Behind an incubator's front plate, an upright cavity at each side must be filled to shut the warm air jacket and insulate the steel post from 37 °C inside against a room at 18 °C. The cavity is 801 mm high between two flanges and 38.5 mm deep from the plate's back face to the side insulation, its outer wall is the post's side flange, and 20 mm nylon spacers stand with their centres 33.5 mm from that flange. On the flange, 15.5 mm behind the plate, sit nuts of 8.7 mm diameter at 7.5, 47.5, 710.5 and 750.5 mm above the lower end, and screw points at 376 and 791.5 mm, all reaching up to 7 mm in; nearby heaters can reach 60 °C before they cut out, and 4,000 pieces a year serve both sides.

The spacers limit the thickness. Their near edge is 23.5 mm from the flange, so a 20 mm board passes with 3.5 mm to spare, while a 25 mm board would run into them.

I use extruded polystyrene. Its closed cells take up little moisture, and it stands 60 °C. Through 801 x 37 mm it loses about 0.035 x 0.030 / 0.020 x 19 = 1 W.

The strip is 37 mm wide. That leaves 1.5 mm behind the front plate, where the fold's inner radius would otherwise hold it off the flange. Its full 801 mm length closes the jacket from end to end.

Six 10 mm holes clear the nuts and screw points, so the strip lies flat on the flange for gluing. They go right through, although 7 mm would do: this way one piece fits either side. Sawing from board and boring in a jig need no mould.

The part in FreeCAD (millimetres):

```python
"""Post foam, lying flat: the origin is the middle of a broad face, +x points to the strip's lower end and +y to its rear edge.

The constants give heights above the floor and depths from the front plate's front face; the strip's lower end stands at 101.5.
"""

import FreeCAD as App
import Part
from FreeCAD import Vector

HEIGHT = 905
SILL_Z = 100
SHEET = 1
PLATE = 1.5
THIN_FOAM, FOAM_Y = 20, 40
DOOR_Z = 50
DOOR_MID = (DOOR_Z + HEIGHT) / 2
PIVOT_Y = -5
HINGE_Z, HINGE_REACH, HINGE_SCREWS = (129, 832), 22, 20

SIDE_Y = PIVOT_Y + HINGE_REACH
HINGE_ROWS = [z + s * HINGE_SCREWS for z in HINGE_Z for s in (-1, 1)]
SIDE_SCREWS = [(SIDE_Y, HEIGHT - 12), (SIDE_Y, DOOR_MID)]
POST_SCREWS = [(SIDE_Y, z) for z in HINGE_ROWS]


def foam_board(length, width, t):
    return Part.makeBox(length, width, t, Vector(-length / 2, -width / 2, 0))


STRIP_Y = FOAM_Y / 2 + PLATE
STRIP_Z = (SILL_Z + HEIGHT - SHEET) / 2
POST_FOAM_HOLES = [Vector(STRIP_Z - z, y - STRIP_Y, 0) for y, z in POST_SCREWS + SIDE_SCREWS]
board = foam_board(HEIGHT - SHEET - SILL_Z - 2 * PLATE, FOAM_Y - 2 * PLATE, THIN_FOAM)
holes = [Part.makeCylinder(10 / 2, THIN_FOAM, place) for place in POST_FOAM_HOLES]

result = board.cut(holes)
Part.show(result)
```
